Background: a gearmotor drives a fine screw through a coupling. This part holds the motor to the bearing mount and centres it on the screw.

Datum: the screw's axis and the mount's end face; y across, z up.

- Mount: end face 26.7 x 16.2 mm, with a central recess, 17 mm across and 0.8 mm deep.
- M2 threads in the mount, 4 mm deep, at (-10.2, -5.5) and (10.2, 5.5). Studs 5 mm long clamp the part there.
- Hexagon standoffs, 4 mm across flats, stand on the mount at (±10.7, 0) and must not touch the part.
- Motor: pilot 6 mm across and 1 mm long, M2 threads at (±5.5, 0), 3.2 mm deep. The shaft reaches 6.2 mm from its face.
- The coupling's hub lies 1.4 to 4.4 mm inside the mount. The shaft should fill it.
- A lead with plug passes at y = 3.5 to 9.5, lower than z = -6.1.
- A cover, 27 x 16.5 mm inside, slides over everything.
- Torque 25 N mm. Yearly need: 180.

The shaft sets the thickness. To reach 4.4 mm into the mount it may lose 6.2 - 4.4 = 1.8 mm, so the plate is 1.8 mm thick.

A 16.96 mm boss, 0.6 mm high, enters the recess with 0.04 mm of play, and a 6 mm hole takes the motor's pilot. Both share one centre, so the motor follows the screw's axis. The boss stops 0.2 mm short of the recess's floor. With a boss of the full 0.8 mm, a few hundredths too much on it or on a screw's head would keep the plate off the mount's end face. The motor's screws come from the coupling side. They are countersunk flush with the boss, which leaves 1.4 - 0.6 = 0.8 mm to the coupling.

The outline repeats the mount's 26.7 x 16.2 mm and so passes inside the cover. Two side notches with 2.6 mm radius clear the standoffs' corners by about 0.3 mm. A third notch in the lower edge lets the lead and its plug through.

Torque is no problem: 25 / (2 x 11.6 mm) = 1.1 N at each clamping stud. The plate is milled from 6061-T6 and tumbled to take off the burrs.

CAD program (CadQuery, mm):

```python
"""Motor plate. x here is the brief's y (across), y is its z (up), and z runs along the screw toward the motor.
z = 0 bears on the mount; the boss below it enters the mount's recess."""

import cadquery as cq

CLEAR = {2: 2.4, 2.5: 2.9, 3: 3.4, 4: 4.5}
SINK = 2.24  # ISO 10642 head, in thread diameters
AXIS_Z = 11.5
TOOL_R = 2.1  # inside corners that a 4 mm cutter leaves
COVER_W = 30
COVER_H = 19.5
COVER_WALL = 1.5
SPIGOT_W, SPIGOT_H = COVER_W - 2 * COVER_WALL - 0.3, COVER_H - 2 * COVER_WALL - 0.3
SPIGOT_R = 1
SLIP_FIT = 0.04  # play of the boss in the mount's recess
DUCT_Z = 5.4
NOTCH_Y = 7
NOTCH_W = 7
RECESS_D = 17
BOSS_H = 0.6  # 0.2 less than the recess is deep, so the plate bears on the mount's end face
MOTOR_PLATE_T = 1.8
POST_Y = 10.2
POST_Z = 5.5
POSTS = [(-POST_Y, -POST_Z), (POST_Y, POST_Z)]
TIE_Y = 10.7
TIE_ROOM = 5.2
PILOT_D = 6
MOTOR_SCREW_Y = 5.5


def both(value):
    return (-value, value)


base = cq.Workplane("XY", origin=(0, 0, -BOSS_H))
height = BOSS_H + MOTOR_PLATE_T

notch = (
    base.center(NOTCH_Y, -SPIGOT_H / 2)
    .rect(NOTCH_W, 2 * (DUCT_Z - AXIS_Z + SPIGOT_H / 2) + 1)
    .extrude(height)
    .edges("|Z")
    .fillet(TOOL_R)
)
ties = (
    base.pushPoints([(y, 0) for y in both(SPIGOT_W / 2)])
    .slot2D(SPIGOT_W - 2 * TIE_Y + TIE_ROOM, TIE_ROOM)
    .extrude(height)
)
# the room around the boss
around_boss = base.rect(2 * SPIGOT_W, 2 * SPIGOT_W).circle((RECESS_D - SLIP_FIT) / 2).extrude(BOSS_H)

plate = (
    base.rect(SPIGOT_W, SPIGOT_H)
    .extrude(height)
    .edges("|Z")
    .fillet(SPIGOT_R)
    .cut(notch)
    .cut(ties)
    .cut(around_boss)
)
plate = plate.faces(">Z").workplane(origin=(0, 0, 0)).hole(PILOT_D)
plate = (
    plate.faces("<Z")
    .workplane(origin=(0, 0, 0))
    .pushPoints([(y, 0) for y in both(MOTOR_SCREW_Y)])
    .cskHole(CLEAR[2], SINK * 2, 90)
)
plate = plate.faces(">Z").workplane(origin=(0, 0, 0)).pushPoints(POSTS).hole(CLEAR[2])

result = plate
```
